Between the bottom cover and the gear deck of a servo, a 12 mm high layer has to surround the motor and carry off its heat, about 2.3 W while holding a load and 5.7 W while lifting it. Its outside is 40.5 x 20.5 mm; from its middle, the 17 mm motor passes through at x -9.75, a sensor 17.4 mm across its ears hangs at x 10.25, and four 2 mm screws pass at (±17.7, ±7.6) and clamp the stack. Both neighbours have tongues 0.7 mm high, their outer faces 0.9 mm inside the case's sides, and a circuit board, 16.9 mm wide from x -0.9 to 17.7, must be kept down with its top 0.7 mm above the lower joint; 30,000 layers are needed a year.

Heat decides the material: 6063-T6 conducts several hundred times better than nylon and extrudes well. Everything needed runs straight through, so one extruded section is sawn to 12 mm, and only the ends and the motor's seat are machined.

The seat is 17.05 mm, which leaves 0.025 mm of air a side, and it surrounds roughly 260 degrees of the can. The rest opens toward the far end, where two screw channels join the motor's hollow. The other two join the sensor's bay. The die therefore needs two mandrels, with no thin ones for separate screw holes.

The thinnest side wall is 1.3 mm. A rebate 0.8 mm deep at each end leaves a 0.8 mm lip and gives the tongues 0.1 mm a side. Its floor also holds down the board, with 0.1 mm of play, at the motor's sleeve and at two corner lugs. A 0.3 mm bevel at the top of the seat helps the motor in.

The part in CadQuery (millimetres):

```python
"""Middle case."""

import math

import cadquery as cq

LENGTH = 40.5
WIDTH = 20.5
BOTTOM_H = 5.5
MIDDLE_H = 17.5
LEAD_IN = 0.3
REBATE_DEPTH = 0.8
REBATE_LIP = 0.8
REBATE_R = 1.6
SCREW_X, SCREW_Y = 17.7, 7.6
MODULES = (0.3, 0.3, 0.3, 0.4)
PINION_TEETH = (10, 13, 11, 13)
WHEEL_TEETH = (50, 47, 49, 42)
CENTRES = [m * (pinion + wheel) / 2 for m, pinion, wheel in zip(MODULES, PINION_TEETH, WHEEL_TEETH)]
OUTPUT_X = LENGTH / 2 - 10
CENTRE_X = OUTPUT_X - CENTRES[3]
MOTOR_X = CENTRE_X - CENTRES[0]
MOTOR_D = 17
SLEEVE_BEVEL = 0.4
SLEEVE_WALL, SEAT_PLAY, CHANNEL_D, SLEEVE_R = 1.3, 0.05, 2.4, 0.5
HORN_Y, BAY_X, LUG_X, LUG_Y = 6.5, -3, 14.4, 6.2


def is_bay_corner(edge):
    x, y = edge.Center().x, abs(edge.Center().y)
    board_bay = BAY_X - 0.1 < x < SCREW_X and abs(y - SCREW_Y) > 0.01
    motor_bay = -SCREW_X < x < MOTOR_X - 1 and y < SCREW_Y - 0.1
    return board_bay or motor_bay


def sleeve_section(seat_d, high):
    """The middle case's extruded section: motor seat, board bay and four open screw channels"""
    inner_x, inner_y = SCREW_X + CHANNEL_D / 2, WIDTH / 2 - SLEEVE_WALL
    wall_r = (MOTOR_D + SEAT_PLAY) / 2 + SLEEVE_WALL
    wall_y = math.sqrt(wall_r**2 - (BAY_X - MOTOR_X) ** 2)
    board_bay = (
        cq.Workplane("XY")
        .moveTo(BAY_X, wall_y)
        .lineTo(BAY_X, inner_y)
        .lineTo(LUG_X, inner_y)
        .lineTo(LUG_X, LUG_Y)
        .lineTo(inner_x, LUG_Y)
        .lineTo(inner_x, -LUG_Y)
        .lineTo(LUG_X, -LUG_Y)
        .lineTo(LUG_X, -inner_y)
        .lineTo(BAY_X, -inner_y)
        .lineTo(BAY_X, -wall_y)
        .threePointArc((MOTOR_X + wall_r, 0), (BAY_X, wall_y))
        .close()
        .extrude(high)
    )
    motor_bay = (
        cq.Workplane("XY")
        .center((MOTOR_X - SCREW_X) / 2, 0)
        .rect(SCREW_X + MOTOR_X, 2 * HORN_Y)
        .extrude(high)
    )
    channels = (
        cq.Workplane("XY")
        .pushPoints([(-SCREW_X, 0), (SCREW_X, 0)])
        .slot2D(2 * SCREW_Y + CHANNEL_D, CHANNEL_D, 90)
        .extrude(high)
    )
    bays = (
        board_bay.union(motor_bay)
        .union(channels)
        .edges("|Z")
        .filter(is_bay_corner)
        .fillet(SLEEVE_R)
    )
    seat = cq.Workplane("XY").center(MOTOR_X, 0).circle(seat_d / 2).extrude(high)
    return (
        cq.Workplane("XY")
        .rect(LENGTH, WIDTH)
        .extrude(high)
        .edges("|Z")
        .chamfer(SLEEVE_BEVEL)
        .cut(bays)
        .cut(seat)
    )


high = MIDDLE_H - BOTTOM_H
sleeve = sleeve_section(MOTOR_D + SEAT_PLAY, high)

# A rebate at each end for the tongues of deck and bottom cover
rebate = (
    cq.Workplane("XY")
    .rect(LENGTH - 2 * REBATE_LIP, WIDTH - 2 * REBATE_LIP)
    .extrude(REBATE_DEPTH)
    .edges("|Z")
    .fillet(REBATE_R)
)
sleeve = sleeve.cut(rebate).cut(rebate.translate((0, 0, high - REBATE_DEPTH)))

seat_r = (MOTOR_D + SEAT_PLAY) / 2
lead_in = cq.Solid.makeCone(
    seat_r, seat_r + LEAD_IN, LEAD_IN, pnt=cq.Vector(MOTOR_X, 0, high - REBATE_DEPTH - LEAD_IN)
)
sleeve = sleeve.cut(cq.Workplane(obj=lead_in))

result = sleeve
```
